This piece ties the lid's hinge down to the floor of a toy coin case, and stops the lid when open. Datum: centre of the case body's underside, z up, front +y, mm.
- Floor: pad at (0, −11.9, 1.9), ST2.2 × 6.5 screw from below.
- Hinge pin: 1.2 × 8, along x at y −14, z 30.9, in seats open upward; the ribs round them end at z 31.7. Hold the pin down against a 90 N pull.
- Lid's tab: 5.5 wide, inner face y −12.7 when shut. Open, its tail lies level at z 31.8, between y −12.5 and −11.6, and pushes up with 380 N.
- Coins pass in front, on a floor whose underside is at z 24.3: above that, stay 12 from their axis at y 0.7.
- Until screwed, it hangs in a clip between z 14 and 17.5 that takes a 2.8 neck, round in front and square behind.
- Room at the top: 11.6 wide, up to z 36.3; beside the tab, back to the case's round wall, 14.95 from the datum's z axis.
- 100,000 a year.

380 N pulls straight up, so the shank stands on the screw's own line. At 2.8 diameter it carries 380 / 6.16 = 62 MPa, which rules out plastic. Die-cast zinc also gives the saddles and the screw's hole without machining.

The top widens to a yoke with a 5.9 wide window for the tab's tail. Coins in front and tab behind leave the bridge only 1.05 thick at its middle, so it gets its strength from height: 4.2 mm, and 380 × 5.9 / 8 over 1.05 × 4.2² / 6 is about 90 MPa. The window's corners, rounded to 0.3, will see more.

A cap on each side reaches back over the ribs with 0.1 to spare. A narrow saddle under it enters the seat and bears on the pin. Collars above and below the neck keep the strap from sliding in its clip.

The model, in CadQuery:

```python
"""Hinge strap."""

from math import radians, tan
import cadquery as cq

PLAY, GAP = 0.1, 0.2  # a side where pieces fit together, and where one swings past another
SKIN = 1
CORNER, LEAD_IN = 0.5, 0.3  # inside the castings, and on what is pushed together
SLIDE_DRAFT = 0.55  # degrees: on faces that guide
SLIDE_SLOPE = tan(radians(SLIDE_DRAFT))
LID_PIN = (1.2, 8)
PILOT_DEPTH, PILOT_LEAD, BOSS_D, SEAT_T = 5.2, 0.15, 4.4, 1.9
ZINC_PILOT = (2, SLIDE_SLOPE)
BODY_H = 33
ROOM_R = 14.95
STRAP_Z = SEAT_T
DECK_R = ROOM_R - PLAY
REBATE_Z = 31.7
HINGE_Y, HINGE_DROP = -14, 2.1
HINGE_Z = BODY_H - HINGE_DROP
TAB_W = 5.5
KNUCKLE_Y = -12.7
STOP_RISE = 0.9
STRAP_Y, STRAP_D, STRAP_W, STRAP_BACK_Y = -11.9, 2.8, 11.2, KNUCKLE_Y + GAP
YOKE_Z, SHANK_TOP, SILL_Z, STRAP_TOP = 22.5, 24, 28.4, 36
CAP_Z, CAP_TIP, SADDLE, SADDLE_X = REBATE_Z + PLAY, 0.8, 0.2, LID_PIN[1] / 2 - PLAY
CUP_Y = 0.7
BORE_R = 11.95
FLOOR_RIB_Z = 14
JAW_Z = 17.5
FAR = 50  # past every piece


def block(xs, ys, zs):
    """A box between three pairs of planes."""
    size = [abs(b - a) for a, b in (xs, ys, zs)]
    return cq.Workplane().box(*size).translate((sum(xs) / 2, sum(ys) / 2, sum(zs) / 2))


def pilot_hole(body, origin, pilot, depth=PILOT_DEPTH):
    """A cored hole with a lead-in, in which a tapping screw forms its thread."""
    r, slope = pilot[0] / 2, pilot[1]
    core = cq.Solid.makeCone(r, r - depth * slope, depth, pnt=cq.Vector(*origin))
    lead = cq.Solid.makeCone(r + PILOT_LEAD, r - PILOT_LEAD, 2 * PILOT_LEAD, pnt=cq.Vector(*origin))
    return body.cut(cq.Workplane(obj=core)).cut(cq.Workplane(obj=lead))


def make_hinge_strap():
    """Stands on the body's floor behind the coins, and ties the lid's hinge down to it."""
    half, window, pin_r = STRAP_W / 2, TAB_W / 2 + GAP, LID_PIN[0] / 2
    peg, boss_top = pin_r - PLAY / 2, STRAP_Z + PILOT_DEPTH
    tip_y, tip_z = HINGE_Y - peg, CAP_Z + CAP_TIP
    caps = (
        cq.Workplane("YZ")
        .polyline([(tip_y, CAP_Z), (STRAP_BACK_Y, CAP_Z), (STRAP_BACK_Y, tip_z + STRAP_BACK_Y - tip_y), (tip_y, tip_z)])
        .close()
        .extrude(half, both=True)
        # under each cap, a saddle enters the seat and bears on the pin
        .union(block((-SADDLE_X, SADDLE_X), (tip_y, HINGE_Y + peg), (HINGE_Z + pin_r - SADDLE, CAP_Z)))
        .cut(cq.Workplane("YZ", origin=(0, HINGE_Y, HINGE_Z)).circle(pin_r).extrude(FAR / 2, both=True))
        .cut(block((-window, window), (-FAR, FAR), (0, FAR)))
        .intersect(cq.Workplane().circle(DECK_R).extrude(FAR))
    )

    # the yoke, with a window for the tab's tail under its bridge; its front follows the coins
    shoulder_z = YOKE_Z + half - STRAP_D / 2
    tail_window = block((-window, window), (-FAR, FAR), (SILL_Z, HINGE_Z + STOP_RISE)).edges("|Y").fillet(LEAD_IN)
    strap = (
        cq.Workplane("XZ", origin=(0, STRAP_BACK_Y, 0))
        .polyline([(-STRAP_D / 2, YOKE_Z), (STRAP_D / 2, YOKE_Z), (half, shoulder_z), (half, STRAP_TOP),
                   (-half, STRAP_TOP), (-half, shoulder_z)])
        .close()
        .extrude(STRAP_BACK_Y / 2)
        .cut(tail_window)
        .cut(cq.Workplane(origin=(0, CUP_Y, 0)).circle(BORE_R + GAP).extrude(FAR))
        .union(caps)
    )

    # the shank, with a boss for the screw, and a collar above and below the clip's jaws
    shank = STRAP_D / 2
    collar = shank + CORNER
    neck_z, neck_top = FLOOR_RIB_Z - GAP, JAW_Z + GAP
    strap = strap.union(
        cq.Workplane("XZ", origin=(0, STRAP_Y, 0))
        .polyline([(0, STRAP_Z), (BOSS_D / 2 - LEAD_IN, STRAP_Z), (BOSS_D / 2, STRAP_Z + LEAD_IN), (BOSS_D / 2, boss_top),
                   (shank, boss_top + 2 * SKIN),
                   (shank, neck_z - SKIN), (collar, neck_z - SKIN), (collar, neck_z), (shank, neck_z),
                   (shank, neck_top), (collar, neck_top), (collar, neck_top + SKIN), (shank, neck_top + SKIN),
                   (shank, SHANK_TOP - LEAD_IN), (shank - LEAD_IN, SHANK_TOP), (0, SHANK_TOP)])
        .close()
        .revolve(360, (0, 0), (0, 1))
    )

    # the section between the jaws: its round front opens them, and its square back is caught and clocked
    strap = strap.union(
        cq.Workplane(origin=(0, STRAP_Y, neck_z))
        .moveTo(-shank, -shank)
        .lineTo(shank, -shank)
        .lineTo(shank, 0)
        .threePointArc((0, shank), (-shank, 0))
        .close()
        .extrude(neck_top - neck_z)
    )
    return pilot_hole(strap, (0, STRAP_Y, STRAP_Z), ZINC_PILOT)


result = make_hinge_strap()
```
